Design the piece between a NEMA 56C motor and an oil-filled tube with a pump in it. It carries the 11 kg motor, lines up the shafts and keeps the oil in.

From the motor's face: its spigot is 114.3 mm across and 4 mm high, with four 3/8-16 threads on 149.2 mm. The tube starts at 77 mm, with a 93 mm bore 14 mm deep. Four lugs on the tube have 9 mm holes, 60.3 mm from the axis, at top, bottom and sides. The pump shaft needs a sealed, greased 10 x 26 x 8 ball bearing from 79.5 mm and a 12 x 22 x 7 lip seal from 90.5. The jaw coupling is 44.5 mm across and ends at 74.5; its set screw, at 64.2, must stay reachable. The motor cable's clip needs an M5 thread at 40 mm, in the left side as seen from the motor. Torque peaks near 5 N m. 300 a year.

Nearly every surface is round and must share one axis, so this is a turned part. 6061 bar keeps the weight down and needs no casting pattern at 300 a year.

- **Ends:** a 114.35 mm recess centres the motor. A 92.94 mm spigot with an O-ring groove centres the tube.
- **Inside:** a 104 mm bell gives the coupling room and takes out about 1.2 kg compared with a 50 mm bore. The bearing seat has a circlip groove, and the seal sits beyond it on the oil side, so the bearing runs dry of oil.
- **Motor screws:** they go in from the tube's side, down 15 mm counterbores that leave 25 mm of grip. These set the 168 mm outside diameter, with 1.9 mm of wall left beside them.
- **Tube screws:** four M8 threads, 22 mm deep, meet the lugs.
- **Weep hole:** 10 mm, at 64.2 mm, underneath but 22.5° to the side, since the lowest tube screw is in the way. It drains oil that gets past the seal and the bearing, all but a puddle about 2 mm deep in the bell, and lets a key reach the set screw.
- **Cable clip:** an M5 thread, 11 mm deep, in the left side at 40 mm.

The part in build123d (millimetres):

```python
"""Motor adapter. z runs from the motor's face toward the tube, and y is up."""

import math
from collections import namedtuple
from build123d import *

Cut = namedtuple("Cut", "kind d depth pitch", defaults=[0, 0])  # drill, flat, ream, bore, tap, sink or lead
Hole = namedtuple("Hole", "at way cuts")  # the mouth, the way into the metal, the cuts from wide to narrow
Groove = namedtuple("Groove", "d start width")  # d is the floor's diameter
DOWN = (0, 0, -1)
DRILL_POINT, LEAD_ANGLE = 140, 60  # included angles; no hole here uses the second
COARSE = {4: 0.7, 5: 0.8, 6: 1, 8: 1.25, 10: 1.5, 12: 1.75}
TAP_DRILL = {4: 3.3, 5: 4.2, 6: 5, 8: 6.8, 10: 8.5}
EDGE_BREAK = 0.4  # at the mouths of the motor screws' counterbores


def drill(d, depth):
    return [Cut("drill", d, depth)]


def flat(d, depth):
    return [Cut("flat", d, depth)]


def sink(d):
    return [Cut("sink", d)]


def tapped(d, depth, drilled, pitch=None):
    return [Cut("tap", d, depth, pitch or COARSE[d]), Cut("drill", d - pitch if pitch else TAP_DRILL[d], drilled)]


def polar(radius, angle):
    return radius * math.cos(math.radians(angle)), radius * math.sin(math.radians(angle))


def radial(angle, radius, z, cuts):
    """A hole that points at the axis of a round piece."""
    return Hole((*polar(radius, angle), z), (*polar(-1, angle), 0), cuts)


def stepped(start, *steps, edge=0.5, inside=False):
    """Corners (d, z) of a run of diameters, each given as (d, end); the corners that stand out are chamfered."""
    way, corners = (1 if inside else -1), []
    for k, (d, end) in enumerate(steps):
        drops = [way * (steps[n][0] - d) / 2 if 0 <= n < len(steps) else edge for n in (k - 1, k + 1)]
        first, last = (max(drop, 0) if drop < 1.3 * edge else edge for drop in drops)  # a low step is all chamfer
        for corner in ((d + 2 * way * first, start), (d, start + first), (d, end - last), (d + 2 * way * last, end)):
            if not corners or math.dist(corner, corners[-1]) > 1e-6:
                corners.append(corner)
        start = end
    return corners


def section(outside, bore=None):
    """Half the section of a round piece, to revolve about z."""
    bore = bore or [(0, outside[0][1]), (0, outside[-1][1])]
    return Face(Wire.make_polygon([(d / 2, 0, z) for d, z in outside + bore[::-1]]))


def grooves(rings, outer):
    return [Solid.revolve(section([(outer + 2, g.start), (outer + 2, g.start + g.width)], [(g.d, g.start), (g.d, g.start + g.width)]), 360, Axis.Z) for g in rings]


def recesses(rings):
    return [Solid.make_cylinder(g.d / 2, g.width, Plane.XY.offset(g.start)) for g in rings]


def drillings(holes):
    """What the tools take out of each hole; threads are plain, at the major diameter."""
    solids, cones = [], ("sink", "lead")
    for hole in holes:
        corners, z = [], 0 if hole.cuts[0].kind in cones else -1
        for cut, inner in zip(hole.cuts, [c.d for c in hole.cuts[1:]] + [0]):
            angle = {"sink": 90, "lead": LEAD_ANGLE, "drill": DRILL_POINT}.get(cut.kind)
            corners.append((cut.d, z))
            if cut.kind not in cones:
                z = cut.depth
                corners.append((cut.d, z))
            if angle:
                z += (cut.d - inner) / 2 / math.tan(math.radians(angle / 2))
        outline = Face(Wire.make_polygon([(0, 0, corners[0][1])] + [(d / 2, 0, depth) for d, depth in corners] + [(0, 0, z)]))
        solids.append(Solid.revolve(outline, 360, Axis.Z).moved(Location(Plane(hole.at, z_dir=hole.way)) * Rot(Z=37)))
    return solids


MOTOR_X = -512
PUMP_TUBE_X = -435
FIT = 0.06
CORNER_ANGLES, SQUARE_ANGLES = (45, 135, 225, 315), (0, 90, 180, 270)
TUBE_OD = 101.6
TUBE_SEAT = 93
SPIGOT_D, SPIGOT_L, SPIGOT_EDGE = TUBE_SEAT - FIT, 12, 1  # centres the tube on the adapter
TUBE_RING = Groove(88.2, 4, 4)  # for an O-ring 88 x 3, from the spigot's root
LUG_D = 19
LUG_R = (TUBE_OD + LUG_D) / 2
LUG_THREAD = tapped(8, 22, 26)
FACE_SPIGOT = 114.3
FACE_CIRCLE = 149.2
FACE_SCREW_GRIP = 25
ADAPTER_D, ADAPTER_NOSE_D, ADAPTER_L = 168, 40, 98
ADAPTER_BODY = PUMP_TUBE_X - MOTOR_X
BELL_D, BELL_DEPTH, HUB_ROOM_D, HUB_ROOM_DEPTH = 104, 71, 50, 76
HUB_L, HUB_END_Z, HUB_SPACER_L = 20.6, 74.5, 5  # the pump's hub shuts the bearing's inner ring in, through a spacer
BEARING_OD = 26
BEARING_W = 8
BEARING_Z = HUB_END_Z + HUB_SPACER_L
SEAL_OD = 22
SEAL_Z = 90.5
ADAPTER_THROAT = 19
KEY_ANGLE, HUB_SCREW_Z = -67.5, HUB_END_Z - HUB_L / 2  # the weep hole underneath also lets a key reach the hub's set screw
ADAPTER_OUTSIDE = stepped(0, (ADAPTER_D, ADAPTER_BODY), (SPIGOT_D, ADAPTER_BODY + SPIGOT_L), (ADAPTER_NOSE_D, ADAPTER_L), edge=SPIGOT_EDGE)
ADAPTER_BORE = stepped(0, (FACE_SPIGOT + 0.05, 5), (BELL_D, BELL_DEPTH), (HUB_ROOM_D, HUB_ROOM_DEPTH), (BEARING_OD, BEARING_Z + BEARING_W), (ADAPTER_THROAT, SEAL_Z), (SEAL_OD, ADAPTER_L), inside=True)
ADAPTER_GROOVES = [TUBE_RING._replace(start=ADAPTER_BODY + TUBE_RING.start)]
ADAPTER_RECESSES = [Groove(27.2, BEARING_Z - 1.3, 1.3)]  # DIN 472
FACE_HOLES = [Hole((*polar(FACE_CIRCLE / 2, a), ADAPTER_BODY), DOWN, sink(15 + 2 * EDGE_BREAK) + flat(15, ADAPTER_BODY - FACE_SCREW_GRIP) + flat(10, ADAPTER_BODY + 0.5)) for a in CORNER_ANGLES]
ADAPTER_LUG_HOLES = [Hole((*polar(LUG_R, a), ADAPTER_BODY), DOWN, LUG_THREAD) for a in SQUARE_ANGLES]
WEEP_HOLE = radial(KEY_ANGLE, ADAPTER_D / 2, HUB_SCREW_Z, drill(10, 34))
MOTOR_CLIP_SEAT = radial(0, ADAPTER_D / 2, 40, tapped(5, 11, 14))

with BuildPart() as adapter:
    revolve(section(ADAPTER_OUTSIDE, ADAPTER_BORE), axis=Axis.Z)
    add(grooves(ADAPTER_GROOVES, SPIGOT_D) + recesses(ADAPTER_RECESSES), mode=Mode.SUBTRACT)
    add(drillings(FACE_HOLES + ADAPTER_LUG_HOLES + [WEEP_HOLE, MOTOR_CLIP_SEAT]), mode=Mode.SUBTRACT)

result = adapter.part
```
